Inside the forearm of a drone's arm, a rolling wrist needs a bearing that takes its bending, up to 1.5 N m at twice gravity, with the servo's own output as the second support. The forearm is two flat plates, 30 mm wide with their inner faces 49 mm apart, and each offers two M2.5 screws, 18 mm apart and 5 mm ahead of the servo's face, that reach 6 mm inward. From that same face, the 17 x 26 x 5 mm ball bearing lies between 3.5 and 8.5 mm, the servo's 16 mm horn turns up to 2 mm, and the wrist's bracket turns from 9.5 mm on. It works in a dry hall, and a single one is needed each year.

The piece has to hold the bearing square and tie the two plates together. I mill it from aluminium 6061-T6 as a 49 x 30 mm block that fills the space between them, with the seat bored from the front.

It is 7 mm thick: 5 mm for the bearing and a 2 mm lip behind it. The lip's 23.5 mm opening stops the outer ring and clears the turning horn. The block starts 1.5 mm from the servo and ends 1 mm short of the wrist's bracket.

The seat is 26.02 mm, so the bearing slips in by hand and is fixed with retaining compound. A press fit would squeeze a thin ring.

The M2.5 threads are 7 mm deep in the middle of the thickness, with 2.25 mm of metal on either side, and end well short of the bearing seat. Two screws at each end keep the collar from tipping.

The part in FreeCAD (millimetres):

```python
"""Roll collar. z = 0 is its back, 1.5 mm ahead of the servo's face, and z points to the wrist."""

import FreeCAD as App
import Part
from FreeCAD import Vector

PITCH = {2: 0.4, 2.5: 0.45, 3: 0.5, 4: 0.7}
SLIP = 0.02
HORN_Y = 44 / 2 + 2.5
FOREARM_W = 30
COLLAR_T = 7
COLLAR_SCREWS = 18
COLLAR_LIP = 23.5
ROLL_BEARING = (17, 26, 5)
SIDE_SCREW_DEPTH = 7


def grid(x, y):
    return [(sx * x / 2, sy * y / 2) for sx in (1, -1) for sy in (1, -1)]


def bore(shape, places, diameter, depth):
    """Each place is a point on the surface and the way out of it."""
    return shape.cut([Part.makeCylinder(diameter / 2, depth, point, -way) for point, way in places])


def tapped(shape, places, d, depth):
    """Blind threads, drilled three pitches deeper."""
    shape = bore(shape, places, d, depth)
    return bore(shape, places, d - PITCH[d], depth + 3 * PITCH[d])


collar = Part.makeBox(2 * HORN_Y, FOREARM_W, COLLAR_T, Vector(-HORN_Y, -FOREARM_W / 2, 0))
corners = [e for e in collar.Edges if e.BoundBox.ZLength > COLLAR_T / 2]
collar = collar.makeFillet(1.5, corners)
collar = collar.cut(Part.makeCylinder(COLLAR_LIP / 2, COLLAR_T))
collar = bore(collar, [(Vector(0, 0, COLLAR_T), Vector(0, 0, 1))], ROLL_BEARING[1] + SLIP, ROLL_BEARING[2])

top_circles = [e for e in collar.Edges
               if isinstance(e.Curve, Part.Circle) and abs(e.CenterOfMass.z - COLLAR_T) < 0.01]
collar = collar.makeChamfer(0.3, [max(top_circles, key=lambda e: e.Curve.Radius)])

side_screws = [(Vector(x, y, COLLAR_T / 2), Vector(1 if x > 0 else -1, 0, 0))
               for x, y in grid(2 * HORN_Y, COLLAR_SCREWS)]
collar = tapped(collar, side_screws, 2.5, SIDE_SCREW_DEPTH)

result = collar
Part.show(result)
```
